A white light table folds down from a cabinet's back wall; this part carries its lamp and gel bed. Sizes in mm with the table lowered, from the hinge pin: x forward, y left, z up.

- Two friction hinges, 1.2 N m each: leaf faces at x 5.5, down to z −20; M4 screws at z −12.5, y ±97.5 and ±122.5.
- Glass diffuser 240 × 340 × 3, top at z 2, on 1 mm tape. LED panel 226 × 340 × 6 beneath, with holes at x 63.5 and 233.5, y ±163. Both centre on x 148.5 and weigh 0.99 kg together.
- Lit field 210 × 310.
- Buffers under the panel, at x 215, y ±155, rest on a surface at z −24.
- M4 pull knob on the left, x 250, z −14.5.
- Let go, it must not fall.
- 100 N on the bed; wiped with ethanol.
- Room: x 285, y ±190.
- 300 yearly.

The hinges can hold 2 × 1.2 = 2.4 N m, so weight decides the material. In 2 mm aluminium the frame weighs about 0.27 kg, and the table's moment is (0.99 × 0.1485 + 0.27 × 0.133) × 9.81 = 1.8 N m. The same frame in steel would weigh 0.79 kg and bring it to 2.5 N m, and the table would sink.

It is laser cut from 5052-H32, folded down on four sides, welded at the corners and anodised.

The top is 272 × 350 mm with the 210 × 310 field cut out. Between the bends 342 mm stays flat, enough for the 340 mm diffuser. The diffuser also covers the four 3 mm holes for the panel's pressed studs.

The sides are 19 mm high. The rear one backs the hinge leaves to their lower edge, and all stop 3 mm above the surface on which the buffers rest. With 100 N on one side, midway between pin and buffer, that wall alone sees (100 × 215/4)/(2 × 19²/6) = 45 MPa, which 5052-H32 bears easily.

CAD program (CadQuery, mm):

```python
"""Table frame, drawn lowered. The origin is 2 below the hinge pin, level with the frame's top; x points backward, so the frame lies at negative x; y points left as seen from the cabinet's front, z up."""

import cadquery as cq

THICK = 2
BULKHEAD_X = 154
TABLE_L = 272
TABLE_W = 350
TABLE_H = 19
FIELD = (210, 310)
BARREL = 11
TABLE_DROP = 2
TABLE_HINGE_PITCH = 25
M4_CLEAR = 4.5
PIN_X = BULKHEAD_X - BARREL / 2
TABLE_MID = -(BARREL + TABLE_L) / 2


def both(size):
    return -size / 2, size / 2


TABLE_HINGES_Y = both(220)
TABLE_KNOB = (-250, TABLE_W / 2, -12.5)
TABLE_STUDS = [(-PIN_X + x, y) for x in both(170) for y in both(326)]
TABLE_SCREWS = [(y + dy, TABLE_DROP - TABLE_HINGE_PITCH / 2) for y in TABLE_HINGES_Y for dy in both(TABLE_HINGE_PITCH)]


def channel(plane, width, height, t, length):
    """Sheet bent to a U, with an inside radius of its thickness."""
    side = width / 2
    r = 2 * t
    return (
        cq.Workplane(plane)
        .moveTo(-side, height)
        .lineTo(-side, r)
        .tangentArcPoint((-side + r, 0), relative=False)
        .lineTo(side - r, 0)
        .tangentArcPoint((side, r), relative=False)
        .lineTo(side, height)
        .lineTo(side - t, height)
        .lineTo(side - t, r)
        .tangentArcPoint((side - r, t), relative=False)
        .lineTo(-side + r, t)
        .tangentArcPoint((-side + t, r), relative=False)
        .lineTo(-side + t, height)
        .close()
        .extrude(length / 2, both=True)
    )


def pan(length, width, height, t):
    """A box folded up from z = 0. Its corners are drawn open, also where they are welded shut"""
    upper = cq.Workplane("XY", origin=(0, 0, 3 * t))
    corners = upper.rarray(length - t, width - t, 2, 2).rect(t + 0.6, t + 0.6).extrude(height - 3 * t)
    walls = (
        upper.rect(length, width)
        .rect(length - 2 * t, width - 2 * t)
        .extrude(height - 3 * t)
        .cut(corners)
    )
    return (
        channel("XZ", length, height, t, width - 6 * t)
        .union(channel("YZ", width, height, t, length - 6 * t))
        .union(walls)
    )


def drills(plane, origin, points, d, reach=4):
    return cq.Workplane(plane, origin=origin).pushPoints(points).circle(d / 2).extrude(reach, both=True)


field = (
    cq.Workplane("XY")
    .box(*FIELD, THICK, centered=(True, True, False))
    .edges("|Z")
    .fillet(3)
    .translate((-PIN_X, 0, -THICK))
)

table = (
    pan(TABLE_L, TABLE_W, TABLE_H, THICK)
    .rotate((0, 0, 0), (1, 0, 0), 180)
    .translate((TABLE_MID, 0, 0))
    .cut(field)
    .cut(drills("XY", (0, 0, 0), TABLE_STUDS, 3))
    .cut(drills("YZ", (-BARREL / 2, 0, 0), TABLE_SCREWS, M4_CLEAR))
    .cut(drills("XZ", TABLE_KNOB, [(0, 0)], M4_CLEAR))
)

result = table
```
